A standard lighter flint, 2.4 mm in diameter and 5 mm long, has to be guided onto a spark wheel and followed down as it wears.

Heights are from the wheel's axis, straight up; the flint lies on that line.
- Wheel: radius 4.0 mm. It drags the flint sideways with about 2.5 N.
- Carrier: a brass plate from 4.3 to 5.3, with a 3.7 mm hole.
- A lever's finger, 1.0 mm wide, presses on the flint. It swings about an axis 16.3 mm to one side and level with the wheel. Its tip lies 1.5 mm past the flint's centre when the flint is new and 2.8 mm past when it is worn out.
- At least half of the flint's length must be usable.
- The owner drops new flints in from above, without tools; the finger swings clear first.
- Room: up to 12 mm high and 5 mm across.
- 30,000 a year.

A turned tube gives a round, smooth bore at little cost, so this is C360 brass from the bar, drilled 2.5 mm to leave the flint 0.1 mm of play.

A spigot, 3.6 mm across and 1.0 mm long, fills the plate's hole and is soldered there. It ends 0.3 mm above the wheel, so the flint is held close to where it is dragged. Above the shoulder the tube is 4.2 mm across and 4.7 mm long. Its top stands 1.0 mm above a new flint.

A 1.5 mm slot is milled from the top through both walls. One wall would not do: the finger's tip moves out to 2.8 mm from the centre, beyond the tube's 2.1 mm radius. The slot stops 0.8 mm above the shoulder, which keeps a closed ring at the bottom. The finger can therefore follow about 2.7 mm of wear, and a stub of a little over 2 mm is left.

The part in CadQuery (millimetres):

```python
"""Flint tube. Slit for the lever's finger, which follows the flint down as it wears.

Z points up from the shoulder, which lies 5.3 above the wheel's axis."""

import cadquery as cq

TUBE_BORE = 2.5
TUBE_D = 4.2
SPIGOT_D = 3.6
TUBE_L = 4.7
TUBE_SLOT = 1.5
TUBE_FLOOR = 0.8
BRACKET_T = 1.0

slot = (
    cq.Workplane("XY", origin=(0, 0, TUBE_FLOOR))
    .box(2 * TUBE_D, TUBE_SLOT, TUBE_L, centered=(True, True, False))
)

result = (
    cq.Workplane("XY")
    .circle(SPIGOT_D / 2)
    .extrude(-BRACKET_T)
    .union(cq.Workplane("XY").circle(TUBE_D / 2).extrude(TUBE_L))
    .faces(">Z")
    .workplane()
    .hole(TUBE_BORE)
    .cut(slot)
)
```
